This is the dust box of a robot vacuum, without its hinged top. Owners lift it out, empty it, and want to see how full it is. The datum is the robot's centre, with y rearward and heights from the floor. It drops into a well of 191.6 mm width, from y -5.1 to 83.8, with its floor at 24.5 mm. At the well's rear, notches from x 68.5 to 87.5 mm on either side, back to y 91.8 and down to 67.1 mm, leave room for the hinges. The top's underside lies at 72.5 mm over a 2 mm foam seal, and it turns on two knurled-end pins, 2 x 16 mm, at x ±78, y 86.3, height 71.1 mm. A hook on the top, 10 mm wide, catches at x 24, height 61 mm. The top's latch and magnet need the space x ±42 ahead of y 3.2. Dirt enters from the front below, through a 64 x 14 mm throat in a 40 degree ramp; the fitted seal round it has its upper face centred at y 11.6, height 47 mm. A 120 x 32 mm filter sits in the rear wall at 48 mm. It should hold 450 ml with the filter in. 300,000 a year.

The box has to be clear and survive being knocked on a waste bin's rim, so it is moulded in PC with polished walls of 2 mm.

It fills the well, 190 x 88 mm, with its front underside cut off parallel to the ramp. Less the filter, that leaves about 510 ml. The throat opens through this slope, and a collar carries it up to 56 mm, so that dirt lying behind it doesn't slide back out. There is no flap to jam, but dirt above the collar can still fall back.

The front wall steps back between x -42 and 42 for the latch and magnet. There a ledge, 0.9 mm deep, gives the top's hook its hold. Pairs of knuckles at the rear grip the ends of the hinge pins.

A slide forms the filter's window, and a pin from each side the hinge holes. Everything else draws straight up or down, with 0.6 degrees of draft, except that the knuckles' flat sides are drawn without any. They need the same 0.6 degrees before the mould is made, which takes only 0.03 mm over the 3 mm above and below the pin's axis. Inside corners are rounded, so dust tips out.

CAD program (CadQuery, mm):

```python
"""Bin."""

import math
import cadquery as cq

TALL_DRAFT = 0.6
WALL = 2
ROUND = WALL / 2
PLAY = 0.2  # running play of moulded faces
PIN_D = 2
TOP = 77.5
FLOOR = 24.5
ROLLER_Y = -8  # the robot's brush roller, below and ahead of the box; the ramp is measured from its axis
ROLLER_D = 38
ROLLER_Z = ROLLER_D / 2
CHAMBER = 22
SLOPE, BELLOWS_HEIGHT = 40, 6  # the well's ramp and the box's front underside are parallel
RAMP = CHAMBER + WALL + BELLOWS_HEIGHT  # from the roller's axis
THROAT, THROAT_AT = (64, 14), -3
BIN = (95, -5, 83)
BIN_TOP = 72.5
BIN_WALL = 2
BIN_COLLAR = 56
BIN_NOTCH = (-42, 42, 3.2)
BIN_RIM = BIN_TOP - 1.4
BIN_HINGE = (78, BIN[2] + 3.3)
BIN_KNUCKLE_R = 3
BIN_PIN = 16
BIN_PIN_SEAT = PIN_D - 0.01
BIN_CATCH_X = 24
BIN_CATCH_WIDTH = 10
BIN_CATCH_Z = 61
BIN_LEDGE = 0.9
FILTER = (120, 32, 10)
FILTER_Z = 48
GASKET_GAP = 2
SIDES = (1, -1)


def sin(angle):
    return math.sin(math.radians(angle))


def cos(angle):
    return math.cos(math.radians(angle))


def tan(angle):
    return math.tan(math.radians(angle))


def rounded(width, height, corner):
    return cq.Sketch().rect(width, height).vertices().fillet(corner)


def sloped(out, along=0):
    """(y, z) on a plane parallel to the ramp, out from the roller's axis and along the ramp downward."""
    return ROLLER_Y + out * sin(SLOPE) + along * cos(SLOPE), ROLLER_Z + out * cos(SLOPE) - along * sin(SLOPE)


def under_ramp(out):
    return (
        cq.Workplane("YZ", origin=(-120, 0, 0))
        .polyline([sloped(out, -70), sloped(out - 70, 0), sloped(out, 70)])
        .close()
        .extrude(240)
    )


def throat(out, extra, start):
    """The suction opening, in the wall that lies so far from the roller, drafted from start up to the collar's top."""
    width, length = THROAT
    return (
        cq.Workplane("XY", origin=(0, sloped(out, THROAT_AT)[0], start))
        .placeSketch(rounded(width + 2 * extra, length * cos(SLOPE) + 2 * extra, 3 + extra))
        .extrude(BIN_COLLAR - start, taper=TALL_DRAFT)
    )


def bin_block(floor, less=0):
    """The drafted block of the bin, smaller by less all round."""
    left, right, back = BIN_NOTCH
    depth = BIN_TOP - floor
    spread = less + depth * tan(TALL_DRAFT)
    block = (
        cq.Workplane("XY", origin=(0, (BIN[1] + BIN[2]) / 2, BIN_TOP))
        .placeSketch(rounded(2 * (BIN[0] - less), BIN[2] - BIN[1] - 2 * less, max(4 - less, 1)))
        .extrude(-depth, taper=TALL_DRAFT)
    )
    notch = (  # room for latch, catch and magnet
        cq.Workplane("XY", origin=((left + right) / 2, BIN[1], floor))
        .rect(right - left + 2 * spread, 2 * (back + spread - BIN[1]))
        .extrude(depth, taper=TALL_DRAFT)
    )
    return block.cut(notch)


chin, (_, y), r, wall = RAMP + WALL + GASKET_GAP, BIN_HINGE, BIN_KNUCKLE_R, BIN_NOTCH[2]


def notch_corner(edge):
    """The upright inner corners of the notch."""
    c = edge.Center()
    return abs(abs(c.x) - BIN_NOTCH[1]) < 0.3 and abs(c.y - wall) < 0.3


def room_edge(edge):
    """The edges of the room's floor and ramp, and the upright ones beside the notch."""
    c = edge.Center()
    upright = abs(abs(c.x) - BIN_NOTCH[1] - BIN_WALL) < 0.3 and c.y < BIN[1] + BIN_WALL + 0.5
    return upright or edge.BoundingBox().zmax < BIN_RIM


tub = bin_block(FLOOR).cut(under_ramp(chin))
tub = tub.edges().filter(notch_corner).fillet(ROUND)
tub = tub.edges().filter(lambda e: e.Center().z < FILTER_Z).fillet(ROUND + BIN_WALL)

room = bin_block(FLOOR + BIN_WALL, BIN_WALL).cut(under_ramp(chin + BIN_WALL))
room = room.edges().filter(room_edge).fillet(ROUND)
tub = tub.cut(room)
tub = tub.cut(cq.Workplane("XY", origin=(0, 0, BIN_RIM)).rect(300, 300).extrude(TOP - BIN_RIM))

# it keeps the dirt from falling back
collar = (
    throat(chin + 1, 2.2, FLOOR)
    .union(under_ramp(chin + BIN_WALL))
    .edges(cq.selectors.BoxSelector((-40, 0, FLOOR), (40, 30, BIN_COLLAR - 0.5), boundingbox=True))
    .fillet(ROUND)
    .intersect(
        cq.Workplane("XY", origin=(0, wall + 11, FLOOR)).rect(THROAT[0] + 10, 20).extrude(BIN_COLLAR - FLOOR)
    )
    .cut(under_ramp(chin + 0.5))
)
tub = tub.union(collar).cut(throat(chin + 1, 0.2, 36))

# filter window, square to the drafted back wall
at_filter = cq.Plane(
    origin=(0, BIN[2] - (BIN_TOP - FILTER_Z) * tan(TALL_DRAFT), FILTER_Z),
    xDir=(1, 0, 0),
    normal=(0, cos(TALL_DRAFT), -sin(TALL_DRAFT)),
)
tub = tub.cut(
    cq.Workplane(at_filter)
    .workplane(offset=-BIN_WALL - 0.5)
    .placeSketch(rounded(FILTER[0], FILTER[1], 2))
    .extrude(30 + BIN_WALL + 0.5)
)

# ledge of the catch
tub = tub.union(
    cq.Workplane("XY", origin=(BIN_CATCH_X, wall + (0.5 - BIN_LEDGE) / 2, BIN_RIM))
    .rect(BIN_CATCH_WIDTH, BIN_LEDGE + 0.5)
    .extrude(BIN_CATCH_Z - BIN_RIM, taper=TALL_DRAFT)
)

knuckle = (
    cq.Workplane("YZ")
    .moveTo(BIN[2] - 1, BIN_RIM)
    .lineTo(BIN[2] - 1, BIN_RIM - r)
    .lineTo(y, BIN_RIM - r)
    .threePointArc((y + r, BIN_RIM), (y - r, BIN_RIM))
    .close()
    .extrude(BIN_PIN / 4 - 2 * PLAY)
)
for x in (BIN_HINGE[0], -BIN_HINGE[0]):
    for start in (x - BIN_PIN / 2, x + BIN_PIN / 4 + 2 * PLAY):
        tub = tub.union(knuckle.translate((start, 0, 0)))
    tub = tub.cut(
        cq.Workplane("YZ", origin=(x - BIN_PIN, y, BIN_RIM)).circle(BIN_PIN_SEAT / 2).extrude(2 * BIN_PIN)
    )

result = tub
```
